- Job: half of a clamp that holds the root of a drone's arm between two body plates. Two halves close on each arm, and one shape should serve above and below.
- Datum: the arm tube's axis, at the clamp's middle.
- Tube: carbon, 40 mm outside, 1.5 mm wall. It ends 30 mm inboard of the datum and has a 4.1 mm hole in its underside at the datum, for a 4 mm dowel that sets the rotor upright.
- Plates: inner faces 26 mm above and below the axis. Four M4 bolts pass through both, 24 mm along and 25 mm across from the datum.
- The clamp must stay on its tube when the arm is taken out, and pass through an opening 64 mm wide.
- Load: 200 N upward at the rotor, 860 mm out, which is 172 N m.
- Quantity: 1,200 a year.

The clamp must turn 172 N m into the plates and still travel with its arm. I mill each half from 6061, 60 x 60 mm in plan and reaching from the tube to the plate.

The 40 mm seat stops 0.3 mm short of the axis, so two halves leave 0.6 mm to close. Over the tube, 6 mm of metal remains.

The plates' four bolts run through full-height blocks, 12 mm long, at both ends. Between these the upper part narrows to a 30 mm saddle. That opens a pocket on each side, where a pinch bolt 25 mm from the axis bears on a flange whose top is 7 mm above the axis. These two bolts keep the clamp on the tube when the other four are out.

A 3.98 mm hole in the middle grips the dowel. Every half has it, so the halves are interchangeable; only the lower one gets a dowel.

The model, in FreeCAD:

```python
"""Root clamp. Half a clamp, from the tube's axis up to the plate."""

import FreeCAD as App
import Part
from FreeCAD import Vector

CLEAR = {3: 3.4, 4: 4.5, 5: 5.5, 6: 6.6}
TUBE_D = 40
BAY_HALF = 26
CLAMP_L, CLAMP_W, CLAMP_END, CLAMP_WAIST, CLAMP_GAP = 60, 60, 12, 30, 0.3  # root clamps
CLAMP_BOLTS = [(x, y) for x in (-24, 24) for y in (-25, 25)]
CLAMP_FLANGE, CLAMP_PINCH = 7, 25  # two bolts of its own keep a clamp on its tube, so that each arm slides in and out by itself
DOWEL_SEAT = 3.98


def rod(a, b, d):
    """A cylinder from a to b."""
    run = Vector(*b) - Vector(*a)
    return Part.makeCylinder(d / 2, run.Length, Vector(*a), run)


def round_upright(shape, radius, side):
    """Round the upright edges that stand at y = side and y = -side."""
    edges = [e for e in shape.Edges
             if e.BoundBox.ZLength > 1 and abs(abs(e.CenterOfMass.y) - side) < 0.01]
    return shape.makeFillet(radius, edges)


x, y, end, waist = CLAMP_L / 2, CLAMP_W / 2, CLAMP_L / 2 - CLAMP_END, CLAMP_WAIST / 2
half = [(x, y), (end, y), (end, waist), (-end, waist), (-end, y), (-x, y)]
points = half + [(-u, -v) for u, v in half]

flange = Part.makeBox(CLAMP_L, CLAMP_W, CLAMP_FLANGE - CLAMP_GAP, Vector(-x, -y, CLAMP_GAP))
flange = round_upright(flange, 2, y)

outline = Part.makePolygon([Vector(u, v, CLAMP_FLANGE) for u, v in points + points[:1]])
slab = Part.Face(outline).extrude(Vector(0, 0, BAY_HALF - CLAMP_FLANGE))
slab = round_upright(slab, 2, y)
slab = round_upright(slab, 7.5, waist)

clamp = flange.fuse(slab).removeSplitter()
clamp = clamp.cut(rod((-x, 0, 0), (x, 0, 0), TUBE_D))
for u, v in CLAMP_BOLTS + [(0, side * CLAMP_PINCH) for side in (-1, 1)]:
    clamp = clamp.cut(rod((u, v, 0), (u, v, BAY_HALF), CLEAR[4]))
clamp = clamp.cut(rod((0, 0, 0), (0, 0, BAY_HALF), DOWEL_SEAT))

result = clamp.removeSplitter()
Part.show(result)
```
